This piece closes the front of a tracked mower's welded frame. It carries the bumper, two work lamps and part of the mounting for a dozer strut. Measure from the frame's middle, its front face and its top.

- Side plates: inner faces 305 mm each side of the middle. Their tops fold inward as rails, flush with the frame's top, ending 268 mm from the middle. The folds fill the top 6.5 mm outside that.
- Bumper: four M10 bolts through the front, 222 and 272 mm each side, 48 mm down.
- Lamps: one M8 screw each from below, 234 mm each side, 30 mm back.
- Strut: two upright plates, 12 mm each side of the middle, are welded in behind the front. Their pin, 56 mm back and 109 mm down, sees 6 kN fore and aft.
- A 31.75 mm square cross tube with a 2 mm wall starts 42 mm back, its axis 47 mm down. It is welded to both side plates and to the strut's plates.
- The machine, about 170 kg, runs into trees at 4.8 km/h.
- Outdoors, in mud. 400 a year.

The piece needs an upright face for the bumper and a level one for the lamps, so it is an angle with a single bend. It is laser cut from 3.04 mm S235, bent, and welded into the frame.

The front wall is 65 mm high and runs the full 610 mm between the side plates, so its ends can be welded to them. The top is 56 mm deep but only 536 mm wide, because it fits between the rails. Outside the rails' edges the wall stops 9.5 mm below the top and clears their folds.

The bumper holes are 11 mm and lie 17 mm above the lower edge. The lamp holes are 9 mm. The strut's plates can be welded both to the back of the wall and to the underside of the top, so their load doesn't bend a single flat sheet. It also twists the frame's front: 6 kN at 107 mm below the top sheet is 642 N m, half to each side. This open angle alone would see about 900 N/mm² in shear, and S235 yields at 136. The cross tube takes the twist at about 91, so the plates must be welded to it too.

The model, in FreeCAD:

```python
"""Front member.

x runs to the rear and z up. The frame's front face is at x = -428, its top at z = 317 and its middle at y = 0.
"""

import math
import FreeCAD as App
import Part
from FreeCAD import Vector

SIDES = (-1, 1)  # left, right
SHEET = 3.04
SHEET_R = 3.5
SHEET_BEND = SHEET + SHEET_R
CLEAR = {3: 3.4, 4: 4.5, 5: 5.5, 6: 6.6, 8: 9, 10: 11, 12: 13.5}  # clearance holes by thread
SIDE_Y = 308
RAIL_Y = 268
RAIL_Z = 317
INNER_Y = SIDE_Y - SHEET
FRONT_X = -428
FRONT_BACK = -372
FRONT_LOW = 252
BUMPER_Z = 269
BUMPER_BOLTS = (-272, -222, 222, 272)
LAMP = (-398, 234)


def block(xs, ys, zs):
    """A block between these limits."""
    return Part.makeBox(xs[1] - xs[0], ys[1] - ys[0], zs[1] - zs[0], Vector(xs[0], ys[0], zs[0]))


top = RAIL_Z - SHEET_BEND
bend_x = FRONT_X + SHEET_BEND


def at(x, z):
    """A point of the section, at the member's left end."""
    return Vector(x, -RAIL_Y, z)


def bend(r):
    """The arc of radius r round the bend, from the top to the front."""
    d = r * math.sqrt(0.5)
    return Part.Arc(at(bend_x, top + r), at(bend_x - d, top + d), at(bend_x - r, top)).toShape()


section = Part.Wire([
    Part.makeLine(at(FRONT_BACK, RAIL_Z), at(bend_x, RAIL_Z)),
    bend(SHEET_BEND),
    Part.makeLine(at(FRONT_X, top), at(FRONT_X, FRONT_LOW)),
    Part.makeLine(at(FRONT_X, FRONT_LOW), at(FRONT_X + SHEET, FRONT_LOW)),
    Part.makeLine(at(FRONT_X + SHEET, FRONT_LOW), at(FRONT_X + SHEET, top)),
    bend(SHEET_R),
    Part.makeLine(at(bend_x, RAIL_Z - SHEET), at(FRONT_BACK, RAIL_Z - SHEET)),
    Part.makeLine(at(FRONT_BACK, RAIL_Z - SHEET), at(FRONT_BACK, RAIL_Z)),
])
member = Part.Face(section).extrude(Vector(0, 2 * RAIL_Y, 0))
member = member.fuse(block((FRONT_X, FRONT_X + SHEET), (-INNER_Y, INNER_Y), (FRONT_LOW, top - 3))).removeSplitter()

holes = [
    Part.makeCylinder(CLEAR[10] / 2, SHEET, Vector(FRONT_X, y, BUMPER_Z), Vector(1, 0, 0))
    for y in BUMPER_BOLTS
]
holes += [
    Part.makeCylinder(CLEAR[8] / 2, SHEET, Vector(LAMP[0], s * LAMP[1], RAIL_Z), Vector(0, 0, -1))
    for s in SIDES
]

result = member.cut(holes)
Part.show(result)
```
